This is the glossy orange top of a 22 g indoor toy quadcopter, which hides the electronics, comes off without tools and must go back only one way round. From the floor under the centre, nose to -x, it seats on four rails with tops at z 22.5; the side rails have inner faces at y ±21.3 and lower edges at z 17, the front and rear rails lie at x ±20.4 to ±21.3, and guide posts on the side rails, centred at x 0.25, leave gaps of 5.3 mm at +y and 3.5 mm at -y. It must clear four 30.5 mm propellers at x, y ±23 and their 36.6 mm ducts, which end at z 22.5, a board with its side edges at y ±19.5 and its top at z 21.6, four screw heads on it, 18 mm from the centre and up to z 22.8, two battery leads that loop up to z 25.8 between x 7 and 16 within y ±2.7, and an aerial wire at z 27.1 from x -11 to 13, and stay below z 40; 200,000 are needed a year.

Gloss and springy arms both suit ABS, injection moulded against a polished cavity with a 0.9 mm wall. Two slides form the clip notches. Solid tail prongs, up to 3.6 mm wide and about 2 mm thick, would sink under the gloss, so they are cored from below. That leaves 0.9 mm at their sides and under the floors of their slots, and 1.3 mm between the slots. The last 1.8 mm of each tip, which narrows from 2.1 to 0.7 mm, has no room for a core and stays solid; a slight sink may show there. The relief on each cheek has its lowest point at y 7.1, so that its lower faces lean back by 2° or more. With that point at y 6.7 they would overhang by about 0.1 mm and drag in the cavity.

The skirt seats on the side rails, a rib across each prong's core on the rear one, and a small rib under the nose on the front one. Each clip reaches down inside its rail and hooks outward under it with 0.2 mm of play. The barb must bend in 0.4 mm over a free length of 5.7 mm. At 0.97 mm thick, that strains the arm by 1.5 x 0.97 x 0.4 / 5.7² = 1.8%. The tips reach below the rails, where fingers press them inward to release.

One clip is 5 mm wide and the other 3.2 mm. Turned round, the wide one lands on the narrow guides, and the canopy visibly stands up. Cut tip corners lead the clips in.

The wings' rear edges follow the ducts. Where grooves cut 0.5 mm into the wings, the inner face drops too, so the wall stays whole.

The part in CadQuery (millimetres):

```python
"""Canopy."""

import math
import cadquery as cq

ROTOR = 23  # each axis lies this far from both middle planes
DRAFT = 0.6  # on the clips and the ribs
DUCT_TOP = 22.5
TIE_WALL, END_TIE, SIDE_TIE = 0.9, (20.4, 17.2), (21.3, 17)  # distance from the middle, lower edge
SHELL = 0.9  # wall
RIM_Z, CHIN_Z, CHIN_X = DUCT_TOP, 23.7, (-8.6, -7.9)
CHINE = [(-26.6, 0, 24.6), (-23.6, 4.3, 24.5), (-9.8, 9.2, 24), (3.9, 9.2, 24), (11, 6.2, 24), (18, 4.8, 23.8), (27.3, 3.4, 23.6)]
LEDGE = [(-17.7, 0, 29.2), (-16.2, 3.7, 29.2), (-8.9, 7.3, 29), (3.1, 7.3, 29.1), (9.8, 4.7, 27.8), (18.6, 4, 25.6), (27.2, 2.7, 24.5)]
SILL = [(-16.4, 0, 29.5), (-15.2, 3.1, 29.4), (-8.6, 6.5, 29.3), (3, 6.5, 29.4), (9.6, 3.9, 28), (18.6, 3.3, 25.8), (27.1, 2.1, 24.7)]
CROWN = [(-11.9, 0, 32.2), (-10.7, 2.3, 32.6), (-6.4, 4.5, 33.3), (1.5, 4.4, 32.6), (7.5, 1.9, 30.9), (17.5, 1.6, 28.4), (25.6, 1.3, 26.3)]
ROOF = [(-14, 30.9), (-10.7, 32.7), (-5.5, 33.4), (1.5, 32.8), (8, 30.9), (17.5, 28.4), (28, 25.7)]  # x and height of the cockpit's smooth top, on the middle plane
ROOF_R, ROOF_OVER = 45, 1.35  # its radius across; the facets run on past the crown by this factor, and the roof trims them
RIM_FLARE, CREASE_ROUND = 0.1, 0.5
WING_EDGE = [(-9, 8), (-7.2, 12.3), (-4.7, 18), (-4.3, 27.3)]  # root, start of the curve, its middle, tip
WING_TIP, WING_R, WING_END, WING_ROUND, WING_DRAFT = (4.6, 28.4), 18.4, 18, 0.4, 2
WING_ARCH = [(-11, 26.5), (-2, 26.8), (8, 26.1), (20, 23.7)]  # x and height of the top, on the middle plane
WING_FALL = 3.3  # degrees down toward the tips
PANEL, PANEL_H, PANEL_SLOPE = [(-12, 12.9), (0.5, 12.9), (0.9, 17.8), (9, 18.4)], 0.35, 55
GROOVE_Y, GROOVE_X, GROOVE_W, GROOVE_DEEP, GROOVE_SLOPE = (21.5, 24.2), -0.6, 1, 0.5, 30
PRONG_ROWS = [(17, 3, 4.9, 26, 24.2), (22, 2.7, 6.1, 25.3, 24.2), (28.3, 2.1, 5.6, 24.8, 24.1), (31.8, 2.7, 3.4, 24.5, 24.4)]
# the hollow under each prong, in the same order: open to the fuselage's room as far as x 26.3, and a wall below the slots' floors
PRONG_CORE = [(17, 3, 3.9, 23.4, 23.4), (22, 2.5, 5.2, 23.9, 23.1), (26.3, 2, 4.9, 23.6, 23), (26.8, 3.1, 4.8, 23.3, 23),
              (28.3, 3, 4.6, 23.2, 22.9), (29.8, 3.2, 3.6, 23.1, 23), (30.1, 3.3, 3.5, 22.4, 22.4)]
SLOT_COUNT, SLOT_X, SLOT_PITCH, SLOT_Y, SLOT_L, SLOT_W, SLOT_DEEP = 4, 21.6, 1.8, 4.4, 2.1, 1, 0.4
PRONG_ROUND = 0.3
CREASE_W, CREASE_DEEP = 1, 0.25  # groove down the nose
BROW = [(-19.8, 4.3, 25.8), (-14.5, 5, 28.1), (-9.9, 7.3, 27.5), (-15, 7.1, 24.6)]  # foot of the relief on each cheek
BROW_FACE = [(-17.5, 5.6, 26.2), (-14.8, 6, 27.5), (-12.6, 6.9, 27.3), (-15, 6.9, 25.9)]
CLIP_X, CLIP_T, CLIP_BARB, CLIP_NOSE, CLIP_ROUND, CLIP_LEAD = 0.25, 0.9, 0.45, 1.4, 0.3, 0.8
CLIP_W = {1: 5, -1: 3.2}  # right and left: turned round, the wide clip stands on the narrow one's guides
CLIP_GAP, CLIP_PLAY = 0.05, 0.2  # to the tie's face; under the tie
CLIP_FACE, CLIP_CATCH = SIDE_TIE[0] - CLIP_GAP, SIDE_TIE[1] - CLIP_PLAY
REST_W, REST_TOP = 2.4, 26.8  # rib under the nose


def lean(height, angle=DRAFT):
    return height * math.tan(math.radians(angle))


def nearest(shapes, point):
    """The shape that lies closest to a point."""
    vertex = cq.Vertex.makeVertex(*point)
    return min(shapes, key=lambda shape: shape.distance(vertex))


def right_of(y):
    """All that lies to the right of y."""
    return cq.Workplane("XY", origin=(0, y, 0)).box(4 * ROTOR, 4 * ROTOR, 4 * ROTOR, centered=(True, False, True))


def both_sides(half):
    """A closed ring of points from its half with y >= 0."""
    return [*half, *((x, -y, *z) for x, y, *z in half[::-1] if y)]


def facets(rings):
    """The corners of each facet between rings of points, and of the strips that close the highest ring."""
    n = len(rings[0])
    out = [[(k, i), (k, (i + 1) % n), (k + 1, (i + 1) % n), (k + 1, i)] for k in range(len(rings) - 1) for i in range(n)]
    top = len(rings) - 1
    return out + [[(top, j) for j in (i, i + 1, n - i - 1, n - i) if j < n] for i in range(n // 2)]


def flat_face(points):
    return cq.Face.makeFromWires(cq.Wire.makePolygon([cq.Vector(*p) for p in points], close=True))


def faceted(rings):
    """A solid with ruled facets between rings of points; the lowest ring is flat."""
    faces = [flat_face(rings[0])]
    for corners in facets(rings):
        p = [cq.Vector(*rings[k][i]) for k, i in corners]
        if len(p) == 3:
            faces.append(flat_face([v.toTuple() for v in p]))
        else:
            faces.append(cq.Face.makeRuledSurface(cq.Edge.makeLine(p[0], p[1]), cq.Edge.makeLine(p[3], p[2])))
    return cq.Workplane(obj=cq.Solid.makeSolid(cq.Shell.makeShell(faces)).fix())


def convex(points):
    """The convex solid around points, no four of which share a face."""
    p, n = [cq.Vector(*point) for point in points], len(points)
    faces = []
    for i in range(n):
        for j in range(i + 1, n):
            for k in range(j + 1, n):
                normal = (p[j] - p[i]).cross(p[k] - p[i])
                sides = [normal.dot(p[m] - p[i]) > 0 for m in range(n) if m not in (i, j, k)]
                if all(sides) or not any(sides):
                    faces.append(flat_face([points[i], points[j], points[k]]))
    return cq.Workplane(obj=cq.Solid.makeSolid(cq.Shell.makeShell(faces)))


def inset(rings, wall):
    """The rings, moved in until each point lies a wall behind all the facets that meet at it."""
    normals = {}
    for corners in facets(rings):
        p = [cq.Vector(*rings[k][i]) for k, i in corners]
        for j, corner in enumerate(corners):
            normals.setdefault(corner, []).append((p[(j + 1) % len(p)] - p[j]).cross(p[j - 1] - p[j]).normalized())

    def moved(k, i):
        shift = cq.Vector(0, 0, 0)
        for normal in normals[k, i] * 40:
            shift = shift + normal * (0.3 * max(wall - shift.dot(normal), 0))
        return (cq.Vector(*rings[k][i]) + shift).toTuple()

    return [both_sides([(x, y if i else 0, z) for i in range(len(CHINE)) for x, y, z in [moved(k, i)]]) for k in range(len(rings))]


def with_rim(rings, z):
    """The rings on a skirt that flares a little down to z."""
    return [[(x + math.copysign(RIM_FLARE, x), y + math.copysign(RIM_FLARE, y) * bool(y), z) for x, y, _ in rings[0]], *rings]


def fuselage_rings():
    """Chine, ledge and sill, and the crown carried on above the roof."""
    over = [tuple(p + (q - p) * ROOF_OVER for p, q in zip(low, high)) for low, high in zip(SILL, CROWN)]
    return [both_sides(half) for half in (CHINE, LEDGE, SILL, over)]


def sky_section(arch, y):
    """The outline at y of all that lies above an arch."""
    return (
        cq.Workplane("XZ", origin=(0, y, 0))
        .spline(arch)
        .lineTo(arch[-1][0], 2 * RIM_Z)
        .lineTo(arch[0][0], 2 * RIM_Z)
        .close()
        .val()
    )


def roof_sky(down=0):
    """All that lies above the cockpit's top, or above a surface so far under it."""
    half = LEDGE[2][1]
    sections = [sky_section([(x, z - down - y * y / (2 * ROOF_R)) for x, z in ROOF], y) for y in (half, 0, -half)]
    return cq.Workplane(obj=cq.Solid.makeLoft(sections))


def fuselage():
    """Nose, cockpit and spine, with their outward creases rounded."""
    chine, ledge, sill, crown = rings = fuselage_rings()
    creases = [*zip(ledge, ledge[1:] + ledge[:1]), *zip(sill, crown), *zip(chine, ledge)]
    body = faceted(with_rim(rings, RIM_Z)).cut(roof_sky())
    roof = nearest(body.faces().vals(), (ROOF[3][0], 0, ROOF[3][1]))
    edges = body.edges().vals()
    rounded = [nearest(edges, [(p + q) / 2 for p, q in zip(a, b)]) for a, b in creases if a[1] * b[1] >= 0]
    return body.newObject([*roof.Edges(), *rounded]).fillet(CREASE_ROUND)


def fuselage_room():
    return faceted(with_rim(inset(with_rim(fuselage_rings(), RIM_Z), SHELL)[1:], RIM_Z - SHELL)).cut(roof_sky(SHELL))


def wing_top(y):
    """The height of the wing's crest so far out."""
    return WING_ARCH[1][1] - lean(y, WING_FALL)


def wing_sky(down=0):
    """All that lies above the right wing's top, or above a surface so far under it."""
    sections = [sky_section([(x, z - down - lean(y, WING_FALL)) for x, z in WING_ARCH], y) for y in (-1, WING_TIP[1] + 1)]
    return cq.Workplane(obj=cq.Solid.makeLoft(sections, True))


def wing_plan():
    """The right wing from above: its rear edge follows the duct."""
    root, bend, middle, tip = WING_EDGE
    end = (WING_END, ROTOR - math.sqrt(WING_R ** 2 - (ROTOR - WING_END) ** 2))
    return (
        cq.Workplane("XY")
        .moveTo(*end)
        .lineTo(WING_END, -2)
        .lineTo(root[0], -2)
        .lineTo(*root)
        .lineTo(*bend)
        .threePointArc(middle, tip)
        .lineTo(*WING_TIP)
        .lineTo(ROTOR - WING_R, ROTOR)
        .radiusArc(end, -WING_R)
        .close()
        .val()
    )


def wing_blank(wall=0):
    """The right wing's drafted sides, up past its top; with a wall, those of the room inside it."""
    plan = wing_plan()
    low = plan.offset2D(lean(wall, WING_DRAFT) - wall, "intersection")[0] if wall else plan
    high = plan.offset2D(-wall - lean(5, WING_DRAFT), "intersection")[0]
    sections = [low.translate(cq.Vector(0, 0, RIM_Z - wall)), high.translate(cq.Vector(0, 0, RIM_Z + 5))]
    return cq.Workplane(obj=cq.Solid.makeLoft(sections, True))


def wing_body(blank, wall=0, raised=0):
    """The right wing's plain shape, its top raised by so much; with a wall, the room inside it."""
    part = blank.cut(wing_sky(wall - raised)).intersect(right_of(0))
    if not wall:
        part = part.edges().filter(lambda edge: edge.Center().z > RIM_Z + 1 and edge.Center().y > 1).fillet(WING_ROUND)
    return part


def wing():
    """The right wing, with a raised panel at its root that slopes down to it."""
    blank = wing_blank()
    z = wing_top(PANEL[2][1]) + 2 * PANEL_H
    outline = [*PANEL, (PANEL[-1][0], 2 * ROTOR), (PANEL[0][0], 2 * ROTOR)]
    step = cq.Wire.makePolygon([cq.Vector(x, y, z) for x, y in outline], close=True).offset2D(lean(PANEL_H, PANEL_SLOPE), "intersection")[0]
    foot = step.offset2D(-lean(8 * PANEL_H, PANEL_SLOPE), "intersection")[0].translate(cq.Vector(0, 0, -8 * PANEL_H))
    return (
        wing_body(blank, raised=PANEL_H)
        .cut(cq.Workplane(obj=cq.Solid.makeLoft([step, foot], True)))
        .cut(cq.Workplane(obj=cq.Solid.extrudeLinear(step, [], cq.Vector(0, 0, 8 * PANEL_H))))
        .union(wing_body(blank))
    )


def clip_section():
    """Across the right clip: (y, z). Its barb catches under the tie, and its tip is pressed in to let go."""
    face, catch = CLIP_FACE, CLIP_CATCH
    root, tip = wing_top(face) - SHELL, catch - CLIP_NOSE
    return [(face - CLIP_T - lean(root - tip), root), (face - CLIP_T, tip), (face - 0.2, tip), (face + CLIP_BARB, catch - 0.25), (face + CLIP_BARB, catch),
            (face, catch), (face, RIM_Z), (face + CLIP_BARB, RIM_Z), (face + CLIP_BARB + lean(root - RIM_Z), root)]


def clip(width):
    """A clip on the right side; the corners of its tip are cut, and lead it in between its guides."""
    tip, half = CLIP_CATCH - CLIP_NOSE, width / 2
    low, high = half + lean(tip - RIM_Z), half + lean(RIM_Z)
    front = cq.Workplane("XZ", origin=(CLIP_X, 0, 0))
    sides = front.polyline([(-low, tip), (low, tip), (high, 2 * RIM_Z), (-high, 2 * RIM_Z)]).close().extrude(-2 * ROTOR)
    part = (
        cq.Workplane("YZ", origin=(CLIP_X - width, 0, 0))
        .polyline(clip_section())
        .close()
        .extrude(2 * width)
        .edges(cq.selectors.NearestToPointSelector((CLIP_X, CLIP_FACE, RIM_Z)))
        .fillet(CLIP_ROUND)
        .intersect(sides)
    )
    for side in (1, -1):
        corner = [(side * (half - CLIP_LEAD), tip), (side * half, tip), (side * half, tip + 1.25 * CLIP_LEAD)]
        part = part.cut(cq.Workplane("XZ", origin=(CLIP_X, 0, 0)).polyline(corner).close().extrude(-ROTOR))
    return part


def canopy_room():
    """The hollow under the canopy; the wall stays whole under the wings' grooves."""
    under_grooves = wing_sky(SHELL + GROOVE_DEEP).intersect(right_of(GROOVE_Y[0] - GROOVE_W - 0.8))
    room = wing_body(wing_blank(SHELL), SHELL).cut(under_grooves)
    return room.union(room.mirror("XZ")).union(fuselage_room())


def prong_section(x, corners, rounding=0):
    """A ring of corners (y, z) across the prong at x, the upper ones rounded."""
    wire = cq.Wire.makePolygon([cq.Vector(y, z, 0) for y, z in corners], close=True)
    if rounding:
        wire = wire.fillet2D(rounding, [corner for corner in wire.Vertices() if corner.Y > RIM_Z + 1])
    return wire.moved(cq.Location(cq.Plane((x, 0, 0), (0, 1, 0), (1, 0, 0))))


def rib(x, width, z, height):
    """A rib across the middle plane that widens upward from z."""
    grow = 2 * lean(height)
    return (
        cq.Workplane("XY", origin=(x, 0, z))
        .rect(SHELL, width)
        .workplane(offset=height)
        .rect(SHELL + grow, width + grow)
        .loft(ruled=True)
    )


def make_canopy():
    prong = cq.Solid.makeLoft([
        prong_section(x, [(inner - RIM_FLARE, RIM_Z), (outer + RIM_FLARE, RIM_Z), (outer, low), (inner, high)], PRONG_ROUND)
        for x, inner, outer, high, low in PRONG_ROWS
    ], True)

    slots = []  # blind, across the prong
    for k in range(SLOT_COUNT):
        x = SLOT_X + k * SLOT_PITCH
        inside = cq.Edge.makeLine(cq.Vector(x, SLOT_Y, 2 * RIM_Z), cq.Vector(x, SLOT_Y, 0)).intersect(prong)
        top = max(inside.Vertices(), key=lambda vertex: vertex.Z).toTuple()
        normal = nearest(prong.Faces(), top).normalAt(cq.Vector(*top)).normalized()
        floor = cq.Plane(cq.Vector(*top) - normal * SLOT_DEEP, (normal.z, 0, -normal.x), normal)
        outline = cq.Workplane(floor).slot2D(SLOT_L, SLOT_W, 90).val()
        slots.append(cq.Solid.extrudeLinear(outline, [], cq.Vector(0, 0, 4 * SLOT_DEEP)))
    slots = cq.Workplane(obj=cq.Compound.makeCompound(slots))

    cores = cq.Workplane(obj=cq.Solid.makeLoft([  # under the prongs
        prong_section(x, [(inner - RIM_FLARE, RIM_Z - SHELL), (outer + RIM_FLARE, RIM_Z - SHELL), (outer, low), (inner, high)])
        for x, inner, outer, high, low in PRONG_CORE
    ], True))
    cores = cores.cut(rib(END_TIE[0] + TIE_WALL / 2, ROTOR, RIM_Z - 2 * SHELL, 4 * SHELL))  # leaves a rib that rests on the rear tie

    grooves = []
    for y in GROOVE_Y:
        sections = []
        for rise in (-GROOVE_DEEP, 2 * GROOVE_DEEP):
            grow = lean(rise, GROOVE_SLOPE)
            z = wing_top(y) - GROOVE_DEEP + rise
            x0, half = GROOVE_X - grow, GROOVE_W / 2 + grow
            x1 = x0 + 2 * WING_TIP[0]
            corners = [(x0, y - half, z), (x1, y - half, z), (x1, y + half, z), (x0, y + half, z)]
            outline = cq.Wire.makePolygon([cq.Vector(*corner) for corner in corners], close=True)
            sections.append(outline.fillet2D(GROOVE_W / 3 + grow / 2, outline.Vertices()))
        grooves.append(cq.Solid.makeLoft(sections, True))
    grooves = cq.Workplane(obj=cq.Compound.makeCompound(grooves)).intersect(wing_sky(GROOVE_DEEP))

    side = wing().cut(grooves).union(cq.Workplane(obj=prong)).union(convex([*BROW, *BROW_FACE]))
    canopy = side.union(side.mirror("XZ")).union(fuselage())
    canopy = canopy.cut(slots).cut(slots.mirror("XZ"))

    # groove down the nose
    start = cq.Vector(*CHINE[0])
    slope = cq.Vector(*LEDGE[0]) - start
    crease = (
        cq.Workplane(cq.Plane(start - slope * 0.1, (0, 1, 0), slope))
        .polyline([(0, -CREASE_DEEP), (CREASE_W, CREASE_DEEP), (-CREASE_W, CREASE_DEEP)])
        .close()
        .extrude(1.2 * slope.Length)
    )
    canopy = canopy.cut(crease).cut(canopy_room()).cut(cores).cut(cores.mirror("XZ"))

    # the nose stands clear of the ducts
    chin = (
        cq.Workplane("XZ", origin=(0, ROTOR, 0))
        .polyline([(CHIN_X[1], RIM_Z), (CHIN_X[0], CHIN_Z), (-2 * ROTOR, CHIN_Z), (-2 * ROTOR, RIM_Z)])
        .close()
        .extrude(2 * ROTOR)
    )
    canopy = canopy.cut(chin)

    for hand, width in CLIP_W.items():
        canopy = canopy.union(clip(width).mirror("XZ") if hand < 0 else clip(width))
    return canopy.union(rib(-END_TIE[0] - TIE_WALL / 2, REST_W, RIM_Z, REST_TOP - RIM_Z))  # rib that rests on the front tie


result = make_canopy()
```
